The coils of a transformer stand on the upper flange of a steel channel, which needs a prop under each coil because the flange is only 12 mm thick. The channel is of S355, 276 mm high and 68 mm deep inside; from the coil's centre line and the channel's outer back face, two blocks of 60 x 70 mm press on the flange at x = ±140 mm, y = 40 mm, with 40 kN each, and an 80 mm wide tie plate, welded behind the web at x = 0, takes the force up again. In some places an M16 bolt head sits on the lower flange at x = 0, y = 40 mm and must stay within reach from the open side; all of it works in oil at up to 95 °C, and 1200 props a year are needed.

Left alone, the flange would bend at the web. With a block's load spread over 116 mm, it would see 40,000 × 28 / (116 × 12² / 6) = 402 MPa, more than S355 yields at.

A short piece of channel, stood upright with its back on the web, props both blocks at once. It is 280 mm wide, so its two 10 mm legs stand at x = 130 to 140 mm, under the blocks. Each leg is 65 mm deep and carries 40,000 / (65 × 10) = 62 MPa. The back joins the legs and passes their load to the web in front of the tie plate.

No rolled channel has this section: a UPN 280 has 95 mm flanges, too deep for the 68 mm inside the clamp. I weld it from 10 mm S355 plate, a back 260 mm wide between two 65 mm legs, with a fillet of 4 mm throat inside each corner, which sees 40,000 / (4 × 275) = 36 MPa. S355 welds to the clamp's own steel, and I paint the prop against oil. At 275 mm long it slips into the 276 mm opening before welding. Its open side faces outward, with 260 mm between the legs, so a spanner reaches the bolt.

CAD program (build123d, mm):

```python
"""Lower rib, the prop under a coil, drawn lying: x runs along its length, which stands upright in the clamp.
z = 140 is the coil's centre line; y = 0 is the web's inner face, 12 mm from the clamp's outer back face."""

from build123d import *

UP = (Align.CENTER, Align.CENTER, Align.MIN)
CLAMP_T = 12
LOWER_CLAMP_H = 300
LOWER_RIB_W = 280
RIB_FLANGE = 65
RIB_T = 10
RIB_PLAY = 1
WAYS = {"+Z": ((1, 0, 0), (0, 0, 1)), "-Z": ((1, 0, 0), (0, 0, -1)), "-Y": ((1, 0, 0), (0, -1, 0)),
        "+Y": ((-1, 0, 0), (0, 1, 0)), "+X": ((0, 1, 0), (1, 0, 0)), "-X": ((0, -1, 0), (-1, 0, 0))}


def at(x=0, y=0, z=0, way="+Z", turn=0):
    """A place whose own z points that way; where that is level, its own y points up."""
    return Plane((x, y, z), *WAYS[way]).location * Rot(0, 0, turn)


def channel(length, h, flange, t, web=(), lower=(), upper=()):
    """A channel along x that stands on z = 0, its back on y = 0. Holes: web (x, z, d), flanges (x, y, d)."""
    with BuildPart() as part:
        with BuildSketch(Plane.YZ):
            Polygon((0, 0), (flange, 0), (flange, t), (t, t), (t, h - t), (flange, h - t), (flange, h), (0, h), align=None)
        extrude(amount=length / 2, both=True)
        for x, z, d in web:
            with Locations(at(x, 0, z, "+Y")):
                Cylinder(d / 2, t, align=UP, mode=Mode.SUBTRACT)
        for z, holes in ((0, lower), (h - t, upper)):
            for x, y, d in holes:
                with Locations((x, y, z)):
                    Cylinder(d / 2, t, align=UP, mode=Mode.SUBTRACT)
    return part.part


clamp_h = LOWER_CLAMP_H
width = LOWER_RIB_W
holes = ()

result = channel(clamp_h - 2 * CLAMP_T - RIB_PLAY, width, RIB_FLANGE, RIB_T, holes)
```
